- **Purpose:** joins one wheel of a toy car to its drive gear and turns in two plastic bearings.
- **Datum:** the gear's middle plane; plus is outward.
- **Bearings:** bores 2.2 mm, from −14.7 to −7.7 and from +7.7 to +14.7.
- **Gear:** bore 1.97 mm, gripping from −2.5 to +2.5. It is pushed on from the inner end and must stop with its hub's end at +6.7.
- **Wheel:** blind bore 1.97 mm, gripping from +18.8 to its floor at +24.3. Its hub begins at +14.9.
- **A pull on the wheel** must be taken by the outer bearing.
- **Inner end:** free to −20.
- **Loads:** 50 N across the axle at +21.8, from a child's hand; 0.2 N·m of twist.
- **Running:** 109 rpm, dry, indoors.
- **Needed:** 40,000 a year.

The hand load settles the material. It acts 10.6 mm outside the outer bearing's middle, so a 2 mm shaft sees 530 N·mm / 0.785 mm³ = 675 MPa. Boron bolt steel 23MnB4, hardened to 34 HRC (about 1,050 MPa tensile), carries that; the wire as drawn would bend.

The bores fix the 2 mm diameter. The length is 40 mm, from the wheel's floor to 1 mm past the inner bearing.

One collar, 3.6 mm across and 0.8 mm long, does two jobs. Its inner face stops the gear at +6.7, and its outer face takes a pull on the wheel to the bearing, with 0.2 mm of play. Upsetting it from the wire avoids a separate ring. Its edges and roots are rounded 0.2 mm. Both ends are chamfered 0.3 mm to enter the press fits.

Straight knurls are rolled under wheel and gear before hardening. A smooth press fit can't be trusted with the 0.2 N·m. The knurls run from −2.5 to +2.5 and from +18.8 to +23.7, 2.1 mm across the ridges, so that the outer bearing's 2.2 mm bore still slides over them. Their grooves are 0.1 mm deep, and lie clear of the outer bearing, where the axle bends most. Nickel plating protects the steel.

The model, in build123d:

```python
"""Axle. The collar stops the gear, and takes a pull on the wheel to the outer sleeve. The outer end bottoms in the wheel.

The sleeves are the two bearings. z = 0 is the axle's outer end, at +24.3 from the gear's middle plane, and z runs inward.
Names in _Y count outward from the car's middle; the gear's middle plane is MOTOR_Y.
"""

from build123d import *

UP = (Align.CENTER, Align.CENTER, Align.MIN)
SHAFT_D = 2
LEAD_IN = 0.3
HUB_FLOOR = 1.7
HUB_SEAT, GEAR_SEAT = 5.5, 5  # the bores of wheel and gear grip over these lengths
WHEEL_Y = 50  # outer face
MOTOR_Y = 24
AXLE_L = 40
SLEEVE_PITCH = 22.4  # the two sleeves of an axle, evenly about its gear
SLEEVE_L = 7
COLLAR_D, COLLAR_L, COLLAR_R = 3.6, 0.8, 0.2  # headed on the axle
END_PLAY = 0.2  # at each end of the outer sleeve, between collar and wheel hub
KNURL_D, KNURL_DEPTH, KNURL_RIDGES = 2.1, 0.1, 30  # the outer sleeve's 2.2 bore slides over the ridges
OUTER_Y = MOTOR_Y + SLEEVE_PITCH / 2
COLLAR_Y = OUTER_Y - SLEEVE_L / 2 - END_PLAY
AXLE_END_Y = WHEEL_Y - HUB_FLOOR
COLLAR_AT = AXLE_END_Y - COLLAR_Y
GEAR_AT = AXLE_END_Y - MOTOR_Y
AXLE_KNURLS = [(2 * LEAD_IN, HUB_SEAT), (GEAR_AT - GEAR_SEAT / 2, GEAR_AT + GEAR_SEAT / 2)]  # under wheel and gear

with BuildPart() as axle:
    Cylinder(SHAFT_D / 2, AXLE_L, align=UP)
    chamfer(axle.edges().filter_by(GeomType.CIRCLE), LEAD_IN)
    with Locations((0, 0, COLLAR_AT)):
        Cylinder(COLLAR_D / 2, COLLAR_L, align=UP)
    fillet(axle.edges().filter_by(GeomType.CIRCLE).filter_by_position(Axis.Z, COLLAR_AT - 0.01, COLLAR_AT + COLLAR_L + 0.01), COLLAR_R)
    for start, end in AXLE_KNURLS:  # straight, with V grooves of 90 degrees
        with Locations((0, 0, start)):
            Cylinder(KNURL_D / 2, end - start, align=UP)
            with PolarLocations(KNURL_D / 2, KNURL_RIDGES):
                Box(2**0.5 * KNURL_DEPTH, 2**0.5 * KNURL_DEPTH, end - start, rotation=(0, 0, 45), align=UP, mode=Mode.SUBTRACT)

result = axle.part
```
